18,000 pins a year are needed for the folding arms of a spraying drone. Three go in each arm: one is the pivot, and two cross the fixed tube.

- Pivot: two outer cheeks with 6.0 mm bores. Their outer faces are 47.5 mm apart and their inner faces 38.5 mm. Two lugs with 6.1 mm bores, 3.85 mm thick and 37.15 mm over their outer faces, turn between them through 85°.
- Tube: 6.0 mm bores through bosses 10.5 mm across and 47.5 mm over their faces, and 6.05 mm holes in the tube.
- Worst load, at the pivot: 1.3 kN across the pin, shared by both cheeks.
- The pin must not work loose, must not squeeze the cheeks onto the lugs, and must come out with hand tools.
- A hose runs past, so nothing may stand out more than 3 mm beyond either outer face.
- Wet, dusty, exposed to farm chemicals.

One pin serves all three places, since the width over the faces is the same. At 18,000 a year it is cold-headed in 304 stainless, which forms the head and its 3 mm hexagon recess without cutting. Only the far end is drilled and tapped.

The shank is 5.96 mm, an easy fit in the 6.0 mm bores. It is 47.5 mm long, as wide as the cheeks, so an M4 button screw in its end tightens against the pin and hardly squeezes them. The screw's 7.6 mm head keeps the pin in, and the recess holds it while the screw is turned. Medium threadlocker on the screw keeps it from shaking loose, and still lets it out with hand tools.

The pin's head is 9.5 mm across, inside the 10.5 mm boss, and 2.6 mm high, under the 3 mm allowed.

The M4 thread is 10 mm deep and passes one shear plane, where about 15 mm² is left: 650 / 15 = 43 MPa, low for 304.

Bending is the harder load. The middles of cheek and lug are 4.85 mm apart, which makes 650 x 4.85 = 3150 N mm, and the thread reaches just past the lug, where the section modulus is 16.6 mm³: 3150 / 16.6 = 190 MPa. Annealed 304 yields at about 205 MPa, too close, so the pins must be headed from drawn wire to the strength of A2-70 screws, which yield at 450 MPa or more.

The part in CadQuery (millimetres):

```python
"""Hinge pin."""

import math
import cadquery as cq

PIN_D, PIN_L = 6, 47.5
COARSE = {3: 0.5, 4: 0.7, 5: 0.8, 6: 1}  # metric pitches


def tan(degrees):
    return math.tan(math.radians(degrees))


def turned(profile, at=(0, 0, 0)):
    """Revolves a profile of (radius, height) about an axis."""
    return cq.Workplane("XZ", origin=at).polyline(profile).close().revolve(360, (0, 0, 0), (0, 1, 0))


def tapped(at, size, thread):
    """Drilled and tapped holes, with the drill's point."""
    r = (size - COARSE[size]) / 2
    depth = thread + 3 * COARSE[size]
    mouth = [(size / 2, 0), (size / 2, thread), (r, thread)]
    return turned([(0, 0), *mouth, (r, depth), (0, depth + r * tan(31))], at)


PIN_HEAD, PIN_KEY, PIN_R = 2.6, 3, PIN_D / 2 - 0.02
PIN_PROFILE = [(0, PIN_HEAD), (2.4, PIN_HEAD), (4.75, 1.1), (4.75, 0), (PIN_R, 0), (PIN_R, 0.3 - PIN_L), (PIN_R - 0.3, -PIN_L), (0, -PIN_L)]
drilled = True

pin = turned(PIN_PROFILE)
key = cq.Workplane("XY").workplane(offset=PIN_HEAD).polygon(6, PIN_KEY / math.cos(math.radians(30))).extrude(-2)
pin = pin.cut(key)
if drilled:
    pin = pin.cut(tapped((0, 0, -PIN_L), 4, 10))

result = pin
```
